Job: stiffen the corner where the robot's lifting mast stands on its carriage. The carriage is an upright aluminium plate, 10 mm thick and 143 mm high. The mast's floor is a level plate, 8 mm thick, screwed under the carriage and reaching forward.

One brace goes on each side edge of the carriage, 800 a year in all. Datum: the carriage's back face at the floor's top.
- In the carriage's edge: M5 threads 5 mm ahead, at heights 50 and 95 mm.
- In the floor: a countersunk hole for an M5 × 20 screw from below, 42 mm ahead, in line with the brace's middle.

Somebody may knock the mast's head with 120 N, 0.8 m above the floor. Each brace should take half of that moment, 48 N m, forward or back.

With 48 N m to carry, the floor's screw, 37 mm ahead of the carriage's own, pulls with 48/0.037 = 1.3 kN. The two side screws, 45 mm apart, hold the brace with about 1.25 kN each. M5 takes both.

The plate is 10 mm thick because the foot's thread is cut into its edge: that leaves 2.5 mm of metal on each side of the M5.

The outline follows the moment. The foot reaches 50 mm ahead and is 20 mm high round its thread. From there the front edge slopes back to the top, at 105 mm. At the lower side screw the plate is still 41 mm deep, and the stress is about 20 MPa. It reaches 4 mm behind the carriage, for metal round the side holes.

Everything but the thread lies in one plane, so it is laser-cut from 6061-T6 and then drilled and tapped.

The part in OpenSCAD (millimetres):

```openscad
// Gusset. Braces the mast's floor to the carriage against a knock on the raised head.

$fn = 96;
eps = 0.01;

CLEAR = 5.5;  // M5
PITCH = 0.8;  // M5
CARRIAGE = [10, 78, 143];
GUSSET = [50, 105, 10];
GUSSET_HOLES = [50, 95];
GUSSET_FOOT = 42;

function unit(v) = v / norm(v);
function xy(c) = [c[0], c[1]];

// Centre of the arc of radius r that rounds corner p between its neighbours a and b.
function arc_centre(a, p, b, r) =
    let (u = unit(a - p), v = unit(b - p))
    p + r * (u + v) / abs(cross(u, v));

// A convex polygon of corners [x, y, radius].
module rounded(corners) {
    n = len(corners);
    hull()
        for (i = [0 : n - 1])
            translate(arc_centre(xy(corners[(i + n - 1) % n]), xy(corners[i]),
                                 xy(corners[(i + 1) % n]), corners[i][2]))
                circle(r = corners[i][2]);
}

// A hole up from z = 0.
module drill(d, depth) {
    translate([0, 0, -eps])
        cylinder(d = d, h = depth + eps);
}

// Tapped hole; the pilot of a blind one runs three pitches deeper.
module tap(size, depth) {
    drill(size, depth);
    drill(size - PITCH, depth + 3 * PITCH);
}

module gusset_outline() {
    length = GUSSET[0];
    height = GUSSET[1];
    rounded([[-4, 0, 2], [length, 0, 2], [length, 20, 5], [CARRIAGE[0] + 4, height, 5], [-4, height, 2]]);
}

difference() {
    rotate([90, 0, 0])
        linear_extrude(GUSSET[2], center = true)
            gusset_outline();

    for (z = GUSSET_HOLES)
        translate([CARRIAGE[0] / 2, 0, z])
            rotate([90, 0, 0])
                cylinder(d = CLEAR, h = GUSSET[2] + 2 * eps, center = true);

    translate([GUSSET_FOOT, 0, 0])
        tap(5, 14);
}
```
